Please design the edging for the rear edge of a visor's right cheek. It is decorative, in yellow metal, and matches a 13 mm wide edging along the visor's bottom.

Seen from the side, with y towards the back and z up, the visor's edge runs from y = 8, z = 103.5 through (−8.5, 99), (−26, 76) and (−36.5, 39) to (−43, 6). The hinge begins at y = 3.2: behind that the sheet goes on only as knuckles, one of them at the top of this edge. The cheek's face is 104 mm from the middle plane there and curves in to about 97 mm at the lower end. The bottom edging's upper side crosses at z = 19 and climbs 3.5° towards the back.

Two 3.6 mm holes in the visor lie 6.5 mm inside the edge, 12 and 61 mm along it from the top. They take rivets with 3.5 mm shanks and 6.2 mm heads. Knocks, rain and polish are all it sees. 600 a year.

The edge curves in side view while the cheek itself is only gently bent. So the curve is cut, not bent: a laser cuts the strip from 1 mm brass C260 to the edge's own line, and a light bend then fits it to the cheek.

Seen from the side it is 13 mm wide throughout, to match the bottom edging, and both long sides follow the visor's edge. The cheek slopes in towards the lower end, so the strip itself measures about 13.7 mm across there, and the laser needs the unrolled outline, not the side view. The upper end stops at y = 3.2, in front of the knuckle, and keeps out of the hinge. The lower end is cut parallel to the bottom edging and stops 0.2 mm above it, so the two pieces need not overlap or be filed to fit.

All three holes are 4.2 mm. With 3.5 mm shanks that leaves 0.35 mm each way for errors in the bend, and the 6.2 mm heads hide the gap.

The third hole is for a rivet at the strip's foot, 95 mm along the edge and 6.5 mm inside it. With only the two rivets higher up, the last 45 mm would hang free, and about 4 N at the end would lift it 1 mm, so a polishing cloth could catch it and bend it away. The third rivet leaves only about 10 mm free. The visor's designer is asked for a third 3.6 mm hole there, made like the other two.

The part in FreeCAD (millimetres):

```python
"""Side strip right."""

import FreeCAD as App
import Part
from FreeCAD import Vector
from math import cos, hypot, radians, sin, tan

SKULL_T = 1.6
ARM_X = 104
ARM_Y = 3
MASK = [(-5, 142.5, 58, 50), (62, 135, 58, 62), (129, 121, 52, 72), (196, 100, 39.5, 62.5)]  # z, reach, fullness at the front and the cheek
MASK_BOW = 500  # radius at which its front leans back
CHIN_FOOT, CHIN_SLOPE, CHIN_END = (-142.5, 0), radians(3.5), 100  # the lower edge
REAR_EDGE = [(-8.5, 99), (-26, 76), (-36.5, 39)]
TRIM_T, TRIM_W, TRIM_GAP = 1, 13, 0.2
STRIP_HOLE = 4.2  # wide, so that a rolled strip meets all its rivets
SIDE_RIVETS = (12, 61, 95)  # distance down the rear edge; the last one holds the foot
BORE = 4.8
PIN_Y = 8
PIVOT_Z = 138
BARREL = 69
END_PLAY = 0.4
ARM_TOP = PIVOT_Z + BARREL / 2
HINGE_T = SKULL_T
ARM_END = PIN_Y - BORE / 2 - HINGE_T - 2 * END_PLAY  # the arm is notched to here between its knuckles


def punch(body, start, way, d, reach=3):
    """A cylinder square to the face where a ray from outside first meets a body."""
    inside = Part.makeLine(start, start + way * 120).common(body)
    point = min((v.Point for v in inside.Vertexes), key=lambda p: (p - start).Length)
    vertex = Part.Vertex(point)
    face = min(body.Faces, key=lambda f: f.distToShape(vertex)[0])
    normal = face.normalAt(*face.Surface.parameter(point))
    return Part.makeCylinder(d / 2, 2 * reach, point - normal * reach, normal)


def mask(lift):
    """The visor's form without snout and ridges, so far outside its outer face."""
    x, back = ARM_X + lift, 4 * PIN_Y - lift
    sections = []
    for z, reach, front, cheek in MASK:
        w, side = front + 0.8 * lift, ARM_Y - cheek - 0.5 * lift
        reach += lift * hypot(1, z / MASK_BOW)
        ahead = -(16 * reach + ARM_Y + 5 * side) / 10  # puts the curve's middle at its reach
        poles = [(x, ARM_Y), (x, side), (w, ahead), (-w, ahead), (-x, side), (-x, ARM_Y)]
        curve = Part.BezierCurve()
        curve.setPoles([Vector(px, py, z) for px, py in poles])
        corners = [Vector(-x, ARM_Y, z), Vector(-x, back, z), Vector(x, back, z), Vector(x, ARM_Y, z)]
        lines = [Part.makeLine(a, b) for a, b in zip(corners, corners[1:])]
        sections.append(Part.Wire([curve.toShape()] + lines))
    return Part.makeLoft(sections, True, False, False, 8)


def spline(points):
    curve = Part.BSplineCurve()
    curve.interpolate(points)
    return curve.toShape()


# the rear edge in side view, as y and z
rear_points = [
    Vector(0, y, z)
    for y, z in [
        (PIN_Y, ARM_TOP - BARREL),
        *REAR_EDGE,
        (CHIN_FOOT[0] + CHIN_END * cos(CHIN_SLOPE), CHIN_FOOT[1] + CHIN_END * sin(CHIN_SLOPE)),
    ]
]
rear_edge = spline(rear_points)


def inside_rear_edge(run, inset):
    u = rear_edge.getParameterByLength(run)
    point, tangent = rear_edge.valueAt(u), rear_edge.tangentAt(u)
    return Vector(0, point.y + tangent.z * inset, point.z - tangent.y * inset)


def make_side_strip_right():
    inner = [inside_rear_edge(k / 10 * rear_edge.Length, TRIM_W) for k in range(10, -1, -1)]
    outline = Part.Wire([
        rear_edge,
        Part.makeLine(rear_points[-1], inner[0]),
        spline(inner),
        Part.makeLine(inner[-1], rear_points[0]),
    ])
    region = Part.Face(outline).extrude(Vector(-120, 0, 0))

    # above the chin strip and in front of the arm's notch
    front, foot = CHIN_FOOT
    foot += (TRIM_W + TRIM_GAP) / cos(CHIN_SLOPE)
    outline = Part.makePolygon([
        Vector(0, front, foot),
        Vector(0, ARM_END, foot + (ARM_END - front) * tan(CHIN_SLOPE)),
        Vector(0, ARM_END, 200),
        Vector(0, front, 200),
        Vector(0, front, foot),
    ])
    bounds = Part.Face(outline).extrude(Vector(-120, 0, 0))

    # the part of the region that lies as a brass strip on the visor
    visor = mask(0)
    strip = mask(TRIM_T).common(region.common(bounds)).cut(visor)
    for run in SIDE_RIVETS:
        rivet = inside_rear_edge(run, TRIM_W / 2)
        strip = strip.cut(punch(visor, Vector(-120, rivet.y, rivet.z), Vector(1, 0, 0), STRIP_HOLE))
    return strip


result = make_side_strip_right()
Part.show(result)
```
